This part carries the upright motor that turns a small robot's waist by a toothed belt, and lets the belt be tensioned. Measured from the waist axis, with x toward the motor, it hangs under four M4 posts at radius 54 mm and ±45° and ±75°; the motor sits below it, 42.4 mm out and adjustable by 1.5 mm each way, with a 40 mm square frame, a Ø30 by 2 mm pilot and two M3 threads on Ø46 mm at 45° and 225°. The belt pulls with up to 120 N plus its pretension, the motor weighs 0.77 kg, a Ø42.2 mm pulley must later pass upward along the waist axis, and all this lies in a Ø135 mm chamber, in 1,500 robots a year.

One flat plate can hold motor and posts, so it is laser cut from 3 mm mild steel and zinc plated. It is thicker than the 2 mm pilot, so the pilot stays inside its Ø30.2 mm hole.

Four slots, 4.5 mm wide and 3 mm between end centres, run along x. They give the belt its 1.5 mm each way. Two Ø4 mm holes, one on each side of the belt line, take the hooks of a spring balance, so the fitter pulls to a set force before he tightens the screws.

The edge is hollowed to 23.5 mm round the waist axis. The pulley's radius is 21.1 mm, so it passes the plate with 2.4 mm to spare. The motor's frame reaches further in, to 42.4 - 20 = 22.4 mm from the axis, and leaves the pulley only 1.3 mm. With the plate slid fully inward the frame would stand 0.2 mm in the pulley's way, so the fitter slides it inward by no more than 1 mm to slacken the belt until the pulley is in; that leaves 0.3 mm. The hollow leaves a web of 3.8 mm beside the pilot hole. Ears of 7 mm radius keep 3.2 mm of metal past the slots' ends.

The part in CadQuery (millimetres):

```python
"""Waist motor plate."""

import math
import cadquery as cq

CLEAR = {2.5: 2.9, 3: 3.4, 4: 4.5, 5: 5.5, 8: 9}
PLATE_T, PULL_HOLE = 3, 4  # laser-cut plates, and the hole that a spring balance tensions a belt by


def polar(r, angle, about=(0, 0)):
    return about[0] + r * math.cos(math.radians(angle)), about[1] + r * math.sin(math.radians(angle))


def ring(d, count, start=0, about=(0, 0)):
    """A bolt circle."""
    return [polar(d / 2, start + 360 * k / count, about) for k in range(count)]


BIG = {"pilot": 30, "pcd": 46, "m": 3}
BELT1 = {"pitch": 3, "teeth": 64, "driven": 45, "driver": 25}


def pitch_r(belt, teeth):
    return teeth * belt["pitch"] / (2 * math.pi)


def centres(belt):
    """The distance between the pulleys at which the belt is taut."""
    free = belt["pitch"] * (belt["teeth"] - (belt["driven"] + belt["driver"]) / 2)
    return (free + math.sqrt(free**2 - 8 * pitch_r(belt, belt["driven"] - belt["driver"]) ** 2)) / 4


POSTS = [polar(54, a) for a in (285, 315, 45, 75)]  # a driver reaches them through the floor
SLOT_TRAVEL = 3


def outline(circles):
    """The outline that a taut band round the circles encloses."""
    pairs = list(zip(circles, circles[1:] + circles[:1]))
    normals = [math.degrees(math.atan2(b[1] - a[1], b[0] - a[0]) - math.acos((a[2] - b[2]) / math.dist(a[:2], b[:2]))) for a, b in pairs]
    band = cq.Workplane("XY").moveTo(*polar(circles[0][2], normals[-1], circles[0]))
    for k, (a, b) in enumerate(pairs):
        wrap = (normals[k] - normals[k - 1]) % 360 - 360 * (a[2] < 0)
        band = (
            band.threePointArc(polar(a[2], normals[k] - wrap / 2, a), polar(a[2], normals[k], a))
            .lineTo(*polar(b[2], normals[k], b))
        )
    return band.close()


def motor_plate(circles, motor_at, slots, slot_turn, pull_holes, m=4):
    """The motor's pilot and screws, and slots that let the belt be tensioned."""
    return (
        outline(circles)
        .extrude(PLATE_T)
        .faces(">Z")
        .workplane(origin=(0, 0, 0))
        .pushPoints([motor_at])
        .hole(BIG["pilot"] + 0.2)
        .pushPoints(ring(BIG["pcd"], 2, 45, motor_at))
        .hole(CLEAR[BIG["m"]])
        .pushPoints(slots)
        .slot2D(SLOT_TRAVEL + CLEAR[m], CLEAR[m], slot_turn)
        .cutThruAll()
        .pushPoints(pull_holes)
        .hole(PULL_HOLE)
    )


x = centres(BELT1)
circles = [(*POSTS[0], 7), (*POSTS[1], 7), (x + 16, -16, 5), (x + 16, 16, 5), (*POSTS[2], 7), (*POSTS[3], 7), (0, 0, -23.5)]

result = motor_plate(circles, (x, 0), POSTS, 0, [polar(50, a) for a in (60, 300)])
```
